Inside a robot's wheel, pairs of long, thin compression springs push between two posts whose distance changes. Something must keep the springs straight and give them a seat at one end.

- Fixed post: 5 mm across, with 22 mm of free length between its head and a plate. The part swings about it.
- Moving post: 8 mm across, with two 4.4 mm cross holes, and free to turn about its own axis. Its axis is 76.4 mm from the fixed one at rest and 42.6 mm when the wheel opens.
- Spring axes: 3 and 10 mm from the fixed post's head.
- Springs: 6.5 mm outside, 0.5 mm wire, 103 mm free, up to 5 N each. They bear directly on the moving post.
- Room: beyond the moving post, 40 mm is free when the wheel is open.
- Dry dust, no lubrication.
- Sixty a year.

Springs 103 mm long and 6 mm in mean diameter buckle at once if left free, so each needs a rod inside it. I make the part as a fork: an eye, a common seat and two prongs. Printed PA12 does this in one piece and slides dry on metal.

The prongs are 4 mm across. That leaves 0.75 mm all round inside the 5.5 mm coils, and 0.2 mm all round in the post's cross holes.

Their length is set by the rest position. At 80 mm from the eye's axis they reach almost through the moving post, so they cannot slip out at 76.4 mm. When the wheel opens they reach 37.4 mm past its axis, inside the free 40 mm.

The springs sit on a flat face 5 mm from the axis. The eye is 21.6 mm long, which leaves 0.4 mm of end play on the post, and its bore is 5.4 mm so that it swings freely. The tips are chamfered to find the cross holes.

CAD program (FreeCAD, mm):

```python
"""Spring guide. An eye on the fixed post, the seat of two springs, and a prong through each of them.

z runs along the fixed post; z = 0 is the eye's end, 0.2 mm from the post's head. The prongs point to +x.
OUTER_Y (the plate), POST_END, GUIDE_Y and SPRING_Y count along the post from the robot's middle.
"""

import FreeCAD as App
import Part
from FreeCAD import Vector

LEAD_IN = 0.4
OUTER_Y = 182
POST_D = 5
POST_HEAD = (7, 0.8)
POST_END = 159.2
GUIDE_EYE_D, GUIDE_SEAT, GUIDE_L, PRONG_D, GUIDE_PLAY = 8, 5, 80, 4, 0.4  # the fork inside each pair of springs
GUIDE_Y = POST_END + POST_HEAD[1] + GUIDE_PLAY / 2
SPRING_Y = (163, 170)
RETURN_SPRING = dict(wire=0.5, outer=6.5, active_coils=40, free_length=103)  # they press with 2.6 N each at rest, and 5 N with the wheel open

prongs = []
for y in SPRING_Y:
    prong = Part.makeCylinder(PRONG_D / 2, GUIDE_L, Vector(0, 0, y - GUIDE_Y), Vector(1, 0, 0))
    tip = [e for e in prong.Edges if e.BoundBox.XMin > GUIDE_L - LEAD_IN]
    prongs.append(prong.makeChamfer(LEAD_IN, tip))

eye_length = OUTER_Y - GUIDE_PLAY / 2 - GUIDE_Y
eye = Part.makeCylinder(GUIDE_EYE_D / 2, eye_length)
seat = Part.makeBox(
    GUIDE_SEAT,
    GUIDE_EYE_D,
    SPRING_Y[1] + RETURN_SPRING["outer"] / 2 - GUIDE_Y,
    Vector(0, -GUIDE_EYE_D / 2, 0),
)
hole = Part.makeCylinder((POST_D + GUIDE_PLAY) / 2, eye_length + 2, Vector(0, 0, -1))

guide = eye.multiFuse([seat] + prongs).removeSplitter()
result = guide.cut(hole).removeSplitter()
Part.show(result)
```
